We need 20,000 a year of the moving lever for an outdoor hose cutter. The hand squeezes it and it swings the blade. Millimetres from the pivot axis at mid-width, x to the tail, y up, tool latched:

- It turns on a 6.97 sleeve between fixed cheeks 15.2 apart, whose faced area reaches just 7.9 below the pivot.
- The blade, 1.4 thick, lies in mid-plane from beyond the pivot to x = 66, its top edge near y = 15. It has holes for 3 mm pins at (37, 10.9) and (61, 11.5).
- Fixed stops meet the lever's underside at (-12, -14.5) when 52° open, and at (33, 1.1) when 1.15° past latched.
- A 1.7 spring wire pushes up inside the grip and slides from x = 131 to about 77 during opening.
- A 1.6 wire loop hinges at (129.2, 23), its turned-in ends 13.4 apart.

The worst squeeze is 600 N, 100 from the pivot.

The lever needs a slim neck, a wide grip and a hollow for the spring wire. Die-cast aluminium A380 gives all three in one piece, and powder coat protects it outdoors.

The neck is 12 mm wide and carries round bosses, cast with 0.4 mm of stock and faced to 15.1 mm, so only they rub on the cheeks. Inside, the neck is cored to save metal. The cross walls left standing are slit 1.5 mm wide and guide the blade with 0.05 mm a side. The wall at the front pin is about 6 mm thick, so the pin is held close to the blade on both sides.

The grip is 22 mm wide, with a channel open below whose roof the spring slides on. Just behind the front pin the 600 N squeeze gives about 90 MPa in the grip's lower edges, 56% of the alloy's yield. The loop's 2 mm holes are countersunk to clear the bends of its wire. Six shallow hollows in the rounded back seat the fingers.

The model, in FreeCAD:

```python
"""Blade handle."""

import math

import FreeCAD as App
import Part
from FreeCAD import Vector

PIVOT_BORE = 7
BLADE_TILT = 4.5


def on_blade(along, across):
    """A point given along and across the blade."""
    tilt = math.radians(BLADE_TILT)
    return (along * math.cos(tilt) - across * math.sin(tilt), along * math.sin(tilt) + across * math.cos(tilt))


WIDTH, DRAFT, CORE_DRAFT, CORE_R, ROOT_R, SAW_D = 22, 1.5, 2, 1.2, 0.8, 80
FLANK = WIDTH / 2
BACK_R, EDGE_R, HOLE_CHAMFER = 5, 1.5, 0.3
HOLLOWS, HOLLOW_PITCH, HOLLOW_LENGTH, HOLLOW_RAMP = 6, 16, 8.5, 2
HOLLOW_DEPTH, HOLLOW_R = 0.3, 6.3
BLADE_T = 1.4
TANG_HOLES = [(37.7, 8, 3.1), (61.7, 6.7, 3.2)]  # the front pin drives the blade, the rear one sets it
UPPER_BACK = [(140.4, 33.2, 0), (72, 17.2, 400), (8.5, 17.7, 0)]
UPPER_GRIP = [*UPPER_BACK, (12.8, 9.3, 3), (39, 1.1, 8), (92, 6.9, 400), (143, 23.4, 2)]
UPPER_HOLLOW = 21  # along the back to the first finger hollow
NECK_WIDTH, NECK_R = 12, 1
BOSS_WIDTH, BOSS_D, BOSS_STOCK = 15.1, 15.5, 0.4  # thrust bosses, faced and greased
CHIN, HEEL = -13.5, -1.5  # the neck's stop faces, across the blade
NECK = [(-16, 16.7, 2), (-16, on_blade(-17.1, CHIN)[1], 2), (*on_blade(9, CHIN), 12), (*on_blade(22, HEEL), 8),
        (*on_blade(40, HEEL), 0), (40, 16, 0), (12, 17.5, 20)]  # between the cheeks
PINS = [on_blade(x, y) for x, y, _ in TANG_HOLES]
LATCH_HOLE, LATCH_HOLE_D, LATCH_SINK_D = (129.2, 23), 2, 3
CHANNEL_WIDTH, POCKET_WIDTH = 13.7, 6.2
CHANNEL = [(39, -20, 0), (140, -20, 0), (138.2, 30, 1.5), (88, 19.7, 250), (51, 15.3, 120), (40.2, 15.3, 1.5)]
POCKETS = [(-13.7, -20, 0), (35.2, -20, 0), (34, 14.3, 1.5), (13, 14.3, 1.5), (12, -16, 0), (10, -16, 0),
           (9, 14.3, 1.5), (-12.5, 13.8, 1.5)]  # in the neck, between the cross walls that guide the tang
TANG_SLOT, TANG_SAW_PATH = BLADE_T + 0.1, [(-60, -25), (41, -25)]
PIN_D = 3


def trace(corners, closed=False):
    """The edges of a line through corners (x, y, radius), rounded at each radius."""
    points = [Vector(x, y, 0) for x, y, _ in corners]
    edges = []
    for i, (point, (_, _, radius)) in enumerate(zip(points, corners)):
        before = (points[i - 1] - point).normalize()
        after = (points[(i + 1) % len(points)] - point).normalize()
        half = before.getAngle(after) / 2
        reach = radius / math.tan(half) if radius else 0
        start, end = point + before * reach, point + after * reach
        if i:
            edges.append(Part.LineSegment(last, start).toShape())
        else:
            first = start
        if radius:
            middle = point + (before + after).normalize() * (radius / math.sin(half) - radius)
            edges.append(Part.Arc(start, middle, end).toShape())
        last = end
    if closed:
        edges.append(Part.LineSegment(last, first).toShape())
    return edges


def inset(corners, distance):
    """The corners of a counterclockwise outline, moved inwards."""
    moved = []
    for i, (x, y, radius) in enumerate(corners):
        x0, y0, _ = corners[i - 1]
        x1, y1, _ = corners[(i + 1) % len(corners)]
        before = Vector(x - x0, y - y0, 0).normalize()
        after = Vector(x1 - x, y1 - y, 0).normalize()
        normals = Vector(-before.y - after.y, before.x + after.x, 0)
        shift = normals * (distance / (1 + before.dot(after)))
        turn = before.cross(after).z
        moved.append((x + shift.x, y + shift.y, radius - math.copysign(distance, turn) if radius else 0))
    return moved


def slab(corners, top, angle):
    """An outline extruded with draft; it has its true size at the middle plane."""
    base = Part.Wire(trace(corners, True))
    upper = Part.Wire(trace(inset(corners, top * math.tan(math.radians(angle))), True))
    upper.translate(Vector(0, 0, top))
    return Part.makeLoft([base, upper], True, True)


def core(corners, width):
    """A room that a slide forms; it widens towards -y, the way that the slide leaves."""
    lean = math.tan(math.radians(CORE_DRAFT))
    low, high = -30, 40
    profile = Part.makePolygon([
        Vector(-20, low, low * lean - width / 2),
        Vector(-20, high, high * lean - width / 2),
        Vector(-20, high, width / 2 - high * lean),
        Vector(-20, low, width / 2 - low * lean),
        Vector(-20, low, low * lean - width / 2),
    ])
    wedge = Part.Face(profile).extrude(Vector(200, 0, 0))
    outline = Part.Wire(trace(corners, True))
    outline.translate(Vector(0, 0, -width))
    room = Part.Face(outline).extrude(Vector(0, 0, 2 * width)).common(wedge)
    faces = sorted(room.Faces, key=lambda face: face.CenterOfMass.z)
    return room.makeFillet(CORE_R, faces[0].Edges + faces[-1].Edges)


def saw_cut(path, width, d=SAW_D):
    (x0, y), (x1, _) = path
    r, z = d / 2, -width / 2
    outline = Part.Wire([
        Part.LineSegment(Vector(x0, y - r, z), Vector(x1, y - r, z)).toShape(),
        Part.Arc(Vector(x1, y - r, z), Vector(x1 + r, y, z), Vector(x1, y + r, z)).toShape(),
        Part.LineSegment(Vector(x1, y + r, z), Vector(x0, y + r, z)).toShape(),
        Part.Arc(Vector(x0, y + r, z), Vector(x0 - r, y, z), Vector(x0, y - r, z)).toShape(),
    ])
    return Part.Face(outline).extrude(Vector(0, 0, width))


def edge_at(part, point):
    spot = Part.Vertex(*point)
    return min(part.Edges, key=lambda edge: edge.distToShape(spot)[0])


def finger_hollows(back, first):
    """What the finger hollows take from one side of a grip's back."""
    end, ramp, lean = HOLLOW_LENGTH / 2, HOLLOW_LENGTH / 2 + HOLLOW_RAMP, math.tan(math.radians(DRAFT))
    upright = App.Rotation(Vector(1, 1, 1), 120)  # turns x to y and y to z
    sections = []
    for x, lift in (-ramp, 1), (-end, 0), (end, 0), (ramp, 1):
        floor, side = HOLLOW_DEPTH - lift, FLANK + 0.15 + lift / 2
        section = Part.Wire(trace([(floor - lean, -1, 0), (floor + side * lean, side, HOLLOW_R), (9, side, 0),
                                   (9, FLANK + 3, 0), (-3, FLANK + 3, 0), (-3, -1, 0)], True))
        section.Placement = App.Placement(Vector(x, 0, 0), upright)
        sections.append(section)
    hollow = Part.makeLoft(sections, True, True)
    path = trace(back)
    hollows = []
    for k in range(HOLLOWS):
        along = first + k * HOLLOW_PITCH
        for edge in path:
            if along <= edge.Length:
                break
            along -= edge.Length
        spot = edge.getParameterByLength(along)
        tangent = edge.tangentAt(spot)
        heading = math.degrees(math.atan2(tangent.y, tangent.x))
        hollows.append(hollow.rotated(Vector(0, 0, 0), Vector(0, 0, 1), heading).translated(edge.valueAt(spot)))
    return hollows


def lever_body():
    """The outside of the blade handle, as cast."""
    neck = slab(NECK, NECK_WIDTH / 2, DRAFT)
    neck = neck.makeFillet(NECK_R, max(neck.Faces, key=lambda face: face.CenterOfMass.z).Edges)
    boss_height = (BOSS_WIDTH - NECK_WIDTH) / 2 + BOSS_STOCK
    boss = Part.makeCone(  # thrust boss
        BOSS_D / 2, BOSS_D / 2 - boss_height * math.tan(math.radians(30)), boss_height, Vector(0, 0, NECK_WIDTH / 2)
    )
    neck = neck.fuse(boss).removeSplitter()
    neck = neck.makeFillet(ROOT_R, [edge_at(neck, (0, BOSS_D / 2, NECK_WIDTH / 2))])

    body = slab(UPPER_GRIP, FLANK, DRAFT)
    body = body.makeFillet(BACK_R, [edge_at(body, (72, 20, FLANK))])  # back of the grip
    body = body.makeFillet(EDGE_R, [edge_at(body, (72, 5, FLANK))])  # step, lip and tail
    body = body.fuse(neck).removeSplitter()
    body = body.makeFillet(ROOT_R, [edge_at(body, (25, 5.5, NECK_WIDTH / 2))])  # foot of the step
    body = body.cut(finger_hollows(UPPER_BACK, UPPER_HOLLOW))
    return body.fuse(body.mirror(Vector(0, 0, 0), Vector(0, 0, 1))).removeSplitter()


def csk_hole(point, direction, d, sink_d, depth):
    """A hole with a 90 degree countersink at point."""
    return [
        Part.makeCylinder(d / 2, depth, point, direction),
        Part.makeCone(sink_d / 2, 0, sink_d / 2, point, direction),
    ]


up, down = Vector(0, 0, 1), Vector(0, 0, -1)

handle = (
    lever_body()
    .cut(core(CHANNEL, CHANNEL_WIDTH))
    .cut(core(POCKETS, POCKET_WIDTH))
    .cut(saw_cut(TANG_SAW_PATH, TANG_SLOT))
)
facing = Part.makeCylinder(BOSS_D / 2, 2 * BOSS_STOCK, Vector(0, 0, BOSS_WIDTH / 2))
handle = handle.cut(facing).cut(facing.mirror(Vector(0, 0, 0), up))
handle = handle.cut(
    csk_hole(Vector(0, 0, BOSS_WIDTH / 2), down, PIVOT_BORE, PIVOT_BORE + 2 * HOLE_CHAMFER, 2 * WIDTH)
)
handle = handle.cut([Part.makeCylinder(PIN_D / 2, 2 * WIDTH, Vector(x, y, -WIDTH)) for x, y in PINS])
x, y = LATCH_HOLE
handle = handle.cut(csk_hole(Vector(x, y, FLANK), down, LATCH_HOLE_D, LATCH_SINK_D, FLANK))
handle = handle.cut(csk_hole(Vector(x, y, -FLANK), up, LATCH_HOLE_D, LATCH_SINK_D, FLANK))

result = handle
Part.show(result)
```
